- Covers a capacitive electrode that feels grass under a robotic mower, and insulates it.
- Datum: the chassis' flat underside, on the probe's axis. The soil is 62 mm below.
- Electrode: a brass hexagon, 7 mm across flats and 30 long, with its top flush with the underside. An M4 screw pulls it up from inside, through a 4.8 mm hole that must stay dry (IP44).
- The grass may be cut as low as 42 mm above the soil. The tip must reach at least 8 mm into it, and stay 20 mm off the soil.
- A stone can catch the tip with the mower's full push, 100 N.
- Sun, rain and wet clippings all season.
- 24,000 a year.

The tip may lie between 28 and 42 mm below the underside. I put it at 33 mm: 13 mm deep in the shortest grass, and 29 mm off the soil.

At 24,000 a year this is an injection moulding, in ASA because it insulates and stands sunlight. The hexagon socket is 30 mm deep and tapers, so the core draws and the electrode fits closely at the far end. Its flats stop the electrode from turning in the cap, and glue holds it.

The stem is 13.6 mm across at the tip and 14.4 at the flange. A push of 100 N at the tip bends it there with 3 N m, or about 11 MPa, without counting the brass. The end is rounded with R 5.5, so that it slides through grass.

The flange, 22 mm across and 3 thick, has a groove for a 15 × 1.5 O-ring. It seals against the underside, well outside the screw's hole.

The model, in CadQuery:

```python
"""Grass probe cap."""

import math
import cadquery as cq

RIB_DRAFT = 0.75  # degrees
ORING_SQUEEZE = 0.78  # what is left of a cord's thickness
FLOOR_Z = 62
PROBE_D = 13.6
PROBE_TIP_Z = 29
PROBE_FLANGE_D = 22
ELECTRODE_AF = 7
ELECTRODE_L = 30
PROBE_ORING = (15, 1.5)


def tan(degrees):
    return math.tan(math.radians(degrees))


# "YX" looks down, so the drafted features run from their root at z = 0 to their tip
length = FLOOR_Z - PROBE_TIP_Z
cap = (
    cq.Workplane("YX")
    .circle(PROBE_D / 2 + length * tan(RIB_DRAFT))
    .extrude(length, taper=RIB_DRAFT)
    .faces("<Z")
    .edges()
    .fillet(5.5)
)
flange = cq.Workplane("YX").circle(PROBE_FLANGE_D / 2).extrude(3)

# The groove of the face seal
bore, cord = PROBE_ORING
groove = (
    cq.Workplane("YX")
    .circle(bore / 2 + 1.35 * cord)
    .circle(bore / 2)
    .extrude(ORING_SQUEEZE * cord)
)

socket = (
    cq.Workplane("YX")
    .polygon(6, ELECTRODE_AF + 0.08 + 2 * ELECTRODE_L * tan(RIB_DRAFT), circumscribed=True)
    .extrude(ELECTRODE_L, taper=RIB_DRAFT)
    .rotate((0, 0, 0), (0, 0, 1), 30)
)

result = cap.union(flange).cut(groove).cut(socket)
```
